The rod of a balancing cylinder pulls on a pin in a robot's link arm. This piece joins the rod to the bearing on that pin.

- The bearing is 80 mm outside and 40 mm wide. Its centre is the datum, and it must be held by its fit alone.
- The rod, 35 mm in diameter, comes in square to the pin. Its end face stands 95 mm from the datum and carries an M20 stud that projects 35 mm.
- The link's face lies 28 mm to one side of the bearing's middle; the piece turns past it.
- Along the rod, nothing may reach further than 110 mm from the datum, where the cylinder's head arrives at full stroke.
- The pull reaches 56 kN and never turns to a push.
- Workshop air with oil mist.

Yearly need: 300.

This is a plain tension link, so the metal follows the pull. I mill it from an S355 block. The flat shape needs little cutting, and the bearing seat is bored in the same set-up as the outline.

The ring is 112 mm across and as thick as the bearing, 40 mm, which leaves 8 mm to the link's face. Its two sides of 16 x 40 mm carry 56 kN at 44 MPa. The seat is bored to 79.97 mm, a press fit.

The neck is 46 mm wide and ends at 95 mm, where the rod's face bears on it. Round the M20 thread 1,526 mm² are left, at 37 MPa. Fillets of 10 mm lead the neck into the ring.

The thread is 38 mm deep, so the stud's 35 mm go in fully and the faces close. Its tap drill ends about 6 mm short of the bearing seat, so the seat stays unbroken. The eye is painted, with seat, thread and the neck's end face masked: paint under the rod's face would creep and slacken the stud.

The model, in OpenSCAD:

```openscad
// Rod eye.

$fn = 192;

PITCH = 2.5;  // M20
HOUSED = 80 - 0.03;  // the seat of the SL045010 bearing, bored to N7
EYE_D = 112;
EYE_WIDTH = 40;
ROD_EYE_REACH = 95;
eps = 0.01;

// A thread to that depth, down from the origin, in a hole drilled three pitches deeper.
module tapped(size, depth, pitch) {
    r = (size - pitch) / 2;
    deep = depth + 3 * pitch;
    rotate_extrude()
        polygon([
            [0, eps], [size / 2, eps], [size / 2, -depth],
            [r, -depth], [r, -deep], [0, -deep - 0.36 * r]
        ]);
}

// A bearing eye about y with a neck along z.
module eye(reach, neck) {
    rotate([90, 0, 0])
        linear_extrude(EYE_WIDTH, center = true)
            difference() {
                // fillets where the neck meets the eye
                offset(r = -10) offset(delta = 10) {
                    circle(d = EYE_D);
                    translate([-neck / 2, 0]) square([neck, reach]);
                }
                circle(d = HOUSED);
            }
}

difference() {
    eye(ROD_EYE_REACH, 46);
    translate([0, 0, ROD_EYE_REACH]) tapped(20, 38, PITCH);
}
```
